Behind a small servo motor, the wrist housing of a welding robot is open at the rear. The opening needs a removable cover.

Datum: the wrist's swing axis, 47 mm ahead of the housing's rear face; y across, z up.

- Opening: y from -25 to 21.5 mm, z from -24 to 45 mm, corners 10.5 mm.
- Flat face round it: y ±36.5 mm, z from -36 to 50 mm.
- Four M3 threads at y = ±30 mm, z = -29 and 43 mm.
- A 1 mm rubber gasket lies between.
- The wrist swings ±140° inside a fork; nothing on the rear may reach further than 85 mm from the axis.
- It keeps out spatter and grinding dust, and carries no load but its screws.
- 300 a year, taken off only to reach the motor and its plugs.

The cover only has to stay flat between four screws and keep dust out, so it is a plain plate of 3 mm 5052 sheet, laser-cut and powder coated.

At 70 × 84 mm with 5 mm corners it stays at least 1 mm inside the housing's flat face on every side. It overlaps the opening by 10 mm or more at the sides and below, and by 4 mm at the top, the gasket's narrowest land. The two upper screws sit beside that land and press on it.

The four holes are 3.4 mm for M3. Swing room doesn't limit the thickness: with the gasket, the outer corner lies about 71 mm from the axis, against 85 mm allowed. So there is no need for thinner sheet, which would bow between screws 72 mm apart.

The model, in build123d:

```python
"""Wrist cover. Here x runs across from the housing's middle, and y up from the level of the swing axis (y and z on the housing).
z points forward: z = 0 is the outer face, 51 mm behind the axis, and z = 3 lies on the gasket."""

import math
from typing import NamedTuple
from build123d import *

PITCH = {3: 0.5, 4: 0.7, 5: 0.8, 6: 1, 8: 1.25, 10: 1.5, 12: 1.75, 16: 2}  # ISO 261, coarse
CLEAR = {3: 3.4, 4: 4.5, 5: 5.5, 6: 6.6, 8: 9, 10: 11, 12: 13.5, 16: 18}  # ISO 273, medium, but for M16, where that is 17.5
DRILL_POINT = 140


class Holes(NamedTuple):
    """Holes along an axis, from the level top to the level floor, at spots on the other two axes."""
    axis: str
    top: float
    floor: float
    spots: list
    d: float
    kind: str = "through"  # through, flat (blind, with a flat floor), blind, tap, tap through, ream, ream through
    sink: tuple = (0, 0)  # counterbore: diameter, depth
    fine: float = 0  # pitch of a fine thread
    cone: float = 0  # diameter of a 90 degree countersink

    @property
    def pitch(self):
        return self.fine or PITCH[self.d]

    @property
    def drill(self):
        """Diameter and depth of the drilled hole."""
        deep = abs(self.top - self.floor)
        if "tap" in self.kind:
            return round((self.d - self.pitch) * 20 + 0.01) / 20, deep + 2.5 * self.pitch * (self.kind == "tap")
        if "ream" in self.kind:
            return self.d - 0.2, deep + 1 * (self.kind == "ream")
        return self.d, deep


class Bore(NamedTuple):
    """A round pocket. cored: the hole that is there before it is cut (d, if only its mouth is chamfered); lead: the chamfer of a seat's mouth."""
    axis: str
    top: float
    floor: float
    spots: list
    d: float
    cored: float = 0
    lead: float = 0


class Pocket(NamedTuple):
    """A pocket, window or faced area inside a chain of circles."""
    axis: str
    top: float
    floor: float
    circles: list


def grid(across, high, at=(0, 0)):
    return [(at[0] + u * across / 2, at[1] + v * high / 2) for u, v in ((-1, -1), (1, -1), (1, 1), (-1, 1))]


def oblong(u0, u1, v0, v1, r):
    """A rectangle with round corners, as a chain of circles (u, v, radius), counter-clockwise."""
    return [(u0 + r, v0 + r, r), (u1 - r, v0 + r, r), (u1 - r, v1 - r, r), (u0 + r, v1 - r, r)]


SHEET = 3
WRIST_COVER, WRIST_COVER_SPOTS = oblong(-35, 35, -35, 49, 5), grid(60, 72, (0, 7))
WRIST_COVER_HOLES = Holes("Z", 0, SHEET, WRIST_COVER_SPOTS, CLEAR[3])
WAYS = {"+X": (1, 0, 0), "-X": (-1, 0, 0), "+Y": (0, 1, 0), "-Y": (0, -1, 0), "+Z": (0, 0, 1), "-Z": (0, 0, -1)}


def point(axis, level, spot=(0, 0)):
    u, v = spot
    return Vector({"X": (level, u, v), "Y": (u, level, v), "Z": (u, v, level)}[axis])


def way_of(feature):
    """The side from which a feature is cut."""
    return ("+" if feature.top > feature.floor else "-") + feature.axis


def seat(way, level, spot=(0, 0), turn=0):
    """The place of a round piece whose own z points along way."""
    return Plane(point(way[1], level, spot), WAYS["+Y" if way[1] == "X" else "+X"], WAYS[way]).location * Rot(0, 0, turn)


def tangents(circles, inset=0):
    """For each circle of a chain: where the outline meets it, its arc's middle, and where it leaves."""
    normals = [math.atan2(b[1] - a[1], b[0] - a[0]) - math.acos(max(-1, min(1, (a[2] - b[2]) / math.dist(a[:2], b[:2])))) for a, b in zip(circles, circles[1:] + circles[:1])]
    arcs = []
    for (u, v, r), start, end in zip(circles, normals[-1:] + normals, normals):
        turn = (end - start) % math.tau if r > 0 else -((start - end) % math.tau)
        arcs.append([(u + (r - inset) * math.cos(t), v + (r - inset) * math.sin(t)) for t in (start, start + turn / 2, end)])
    return arcs


def outline(circles, axis="Z", level=0, inset=0):
    """The face inside a chain of circles joined by their tangents."""
    arcs = [[point(axis, level, p) for p in arc] for arc in tangents(circles, inset)]
    edges = [Edge.make_three_point_arc(*arc) for arc in arcs] + [Edge.make_line(a[2], b[0]) for a, b in zip(arcs, arcs[1:] + arcs[:1]) if (a[2] - b[0]).length > 1e-4]
    return Face(Wire(edges))


def prism(circles, axis, start, end, inset=0):
    return Solid.extrude(outline(circles, axis, start, inset), point(axis, end - start))


def turned(profile, at=Location()):
    """The solid of a profile of (diameter, z) or (diameter, z, corner radius)."""
    face = Face(Wire.make_polygon([(p[0] / 2, 0, p[1]) for p in profile]))
    for d, z, r in (p for p in profile if len(p) > 2):
        face = face.fillet_2d(r, [face.vertices().sort_by_distance((d / 2, 0, z))[0]])
    return Solid.revolve(face, 360, Axis.Z).moved(at)


def cutters(feature):
    """What a feature takes away."""
    if isinstance(feature, Pocket):
        return [prism(feature.circles, feature.axis, feature.top, feature.floor)]
    deep, d = abs(feature.top - feature.floor), feature.d
    if isinstance(feature, Bore):
        profile = [(d + 2 * feature.lead, 0), (d, -feature.lead)][:1 + bool(feature.lead)] + [(d, -deep), (0, -deep)]
    else:
        (core, drilled), (wide, sunk) = feature.drill, feature.sink
        profile = [(feature.cone, 0), (d, (d - feature.cone) / 2)] if feature.cone else [(wide, 0), (wide, -sunk)] * bool(wide) + [(d, -sunk)]
        profile += [(d, -deep)]
        profile += [(0, -deep)] if "through" in feature.kind or feature.kind == "flat" else [(core, -deep), (core, -drilled)] * (drilled > deep) + [(0, -drilled - core / 2 / math.tan(math.radians(DRILL_POINT / 2)))]
    tool = turned([(0, 0)] + profile)
    return [tool.moved(seat(way_of(feature), feature.top, spot)) for spot in feature.spots]


def cut(*features):
    """Takes features out of the piece that is being built."""
    add([tool for feature in features for tool in cutters(feature)], mode=Mode.SUBTRACT)


with BuildPart() as cover:
    extrude(outline(WRIST_COVER), SHEET, dir=(0, 0, 1))
    cut(WRIST_COVER_HOLES)

result = cover.part
```
